Two upright plates form the legs of a 0.3 kg tabletop robot. Their toes point forward and would spread or lean if nothing tied them. Design the tie between them.

Datum: x = 0 at the robot's middle, y = 0 at the middle of the cross plate behind the toes, forward negative, z = 0 at the table.

- Legs: 3 mm thick, centred at x = ±27.5, toes ending at y = −45. Each has a level slot 2.9 mm high, open at the front, centred at z = 7 and ending at y = −25.
- Cross plate: front face at y = −1.5, solid up to z = 13.5, 128 mm wide. Stay within its width.
- A shelf lies above, from z = 15.5.
- Fitted from the front by pupils, without tools or glue, and removable.
- 3,000 a year.

The legs' slots are open at the front, so the tie can be a flat plate with matching slots open at the rear. It slides back until its rear edge meets the cross plate at y = −1.5. That contact also squares the legs to the cross plate.

It is laser-cut from 3 mm plywood, 94 mm wide and 43.5 mm deep, ending flush with the toes. Its two slots are 23.5 mm long and stop at y = −25, where the legs' own slots end. At 2.9 mm wide they pinch the 3 mm legs, and 0.5 mm lead-ins help pupils start them.

The plate runs 18 mm past each slot, so there is wood on both sides of each leg to hold it upright. The front corners are cut off by 6 mm, which removes the points that hands would catch.

The part in build123d (millimetres):

```python
"""Base plate, in the brief's x and y; z = 0 is its underside, 5.5 mm above the table."""

from build123d import *

SHEET = 3  # basswood plywood as its batch measures, 2.7 to 3.2; slot widths and the rear edge follow it, the rest stays
GRIP = 0.1  # every slot is this much tighter than what it takes; the kit has no glue
SLOT = SHEET - GRIP
LEAD_IN = 0.5  # chamfer on slot mouths
UPRIGHT_X = 27.5  # middle of each upright
TOE_Y = -45
BASE_W = 94
BASE_CUT = 6
BASE_LAP_Y = -25


def outline(*corners, mode=Mode.ADD):
    area = sum(a[0] * b[1] - b[0] * a[1] for a, b in zip(corners, corners[1:] + corners[:1]))
    Polygon(*(corners if area > 0 else corners[::-1]), align=None, mode=mode)


def mirrored(half):
    return [*half, *[(-x, y) for x, y in reversed(half)]]


def patch(x0, x1, y0, y1, radius=0, mode=Mode.ADD):
    with Locations(((x0 + x1) / 2, (y0 + y1) / 2)):
        if radius:
            RectangleRounded(abs(x1 - x0), abs(y1 - y0), radius, mode=mode)
        else:
            Rectangle(abs(x1 - x0), abs(y1 - y0), mode=mode)


def halving(mouth, depth, angle):
    """An open slot for a crossing plate, from 'mouth' on the edge toward 'angle'."""
    half = SLOT / 2
    with Locations(Location(mouth, angle - 90)):
        outline(*mirrored([(half + LEAD_IN, -1), (half + LEAD_IN, 0), (half, LEAD_IN), (half, depth)]), mode=Mode.SUBTRACT)


rear = -SHEET / 2
with BuildPart() as base:
    with BuildSketch() as plan:
        patch(-BASE_W / 2, BASE_W / 2, TOE_Y, rear)
        chamfer(plan.vertices().group_by(Axis.Y)[0], BASE_CUT)
        for x in (-UPRIGHT_X, UPRIGHT_X):
            halving((x, rear), rear - BASE_LAP_Y, -90)
    extrude(amount=SHEET)

result = base.part
```
